Cables run along the left flank of a laser cutter's bed, from the front cabinet to the rear bay, and need a tray 2760 long.

Work from the bed's flat steel side face and the rear end of the run. A sloping cover leaves 75 mm beside the face at the tray's bottom and more above. About 20 signal cables of 4 to 7 mm lie next to the bed, and one 18 mm and four 7 mm power cables outside them. A 2 mm steel divider, 48.5 from the face, parts the two groups; it is a separate piece that stands in the tray, up to 40 high. Centred 1865 from the rear end, twelve 6 mm air pipes in a band 80 wide come down along the face and must pass, and a signal cable leaves downward beside them. Allow 3 kg of cable a metre. Cables must be tied down. 200 a year.

An open channel lets cables be laid in from above, so I fold a U from 2 mm DC01, 72 wide and 40 high. It fits the 75 mm beside the bed, and its inner wall lies flat on the side face for welding. The 5 mm inside radii suit the heavy brake, which the length calls for.

For the pipes I cut away inner wall and floor over 150, leaving about 35 either side of the band for the cable that slants out. The cut stops 4 short of the divider's middle plane, so divider, outer wall and the floor under the power cables run through and hold the tray together.

Ties go through 4 x 10 slots in nine rows, 320 apart; each row has one slot for the power side and two for the signals. No row falls in the gap. The tray is painted with the bed.

CAD program (CadQuery, mm):

```python
"""Line tray. The air pipes and a signal cable drop through the gap in its inner side.

The origin is the middle of the floor's underside: the bed's side face lies at x = 36, the rear end of the run at y = -1380.
"""

import cadquery as cq


def spaced(count, pitch, middle=0):
    return [middle + pitch * (k - (count - 1) / 2) for k in range(count)]


SHEET = 2
LONG_BEND = 5
CROSS_Y = 620
CROSS_W = 150
BEARER = 90
ZONE = 820
ZONE_YS = [CROSS_Y + CROSS_W / 2 + BEARER + ZONE / 2 + k * (ZONE + CROSS_W) for k in range(3)]
CROSS_YS = [y + (ZONE + CROSS_W) / 2 for y in ZONE_YS]
LINE_TRAY_W = 72
LINE_TRAY_H = 40
LINE_TRAY_L = ZONE_YS[2] - ZONE_YS[0] + ZONE
PIPE_GAP = 150
DIVIDER_U = 12.5


def channel(width, bottom, radius):
    """A block as long as the tray, from bottom up to the tray's top, with its lower long edges rounded."""
    return (
        cq.Workplane("XY", origin=(0, 0, bottom))
        .box(width, LINE_TRAY_L, LINE_TRAY_H - bottom, centered=(True, True, False))
        .edges("|Y and <Z")
        .fillet(radius)
    )


tray = channel(LINE_TRAY_W, 0, LONG_BEND + SHEET).cut(channel(LINE_TRAY_W - 2 * SHEET, SHEET, LONG_BEND))

gap_start = 4 - DIVIDER_U
pipe_gap = (
    cq.Workplane("XY", origin=(gap_start, CROSS_YS[1] - ZONE_YS[1], 0))
    .box(LINE_TRAY_W - gap_start, PIPE_GAP, LINE_TRAY_H, centered=(False, True, False))
    .edges("|Z")
    .fillet(4)
)

# for cable ties
tie_slots = (
    cq.Sketch()
    .push([(x, y) for x in (-19, -6, 19) for y in spaced(9, 320)])
    .rect(4, 10)
    .reset()
    .vertices()
    .fillet(1.5)
)

result = tray.cut(pipe_gap).cut(cq.Workplane("XY").placeSketch(tie_slots).extrude(SHEET))
```
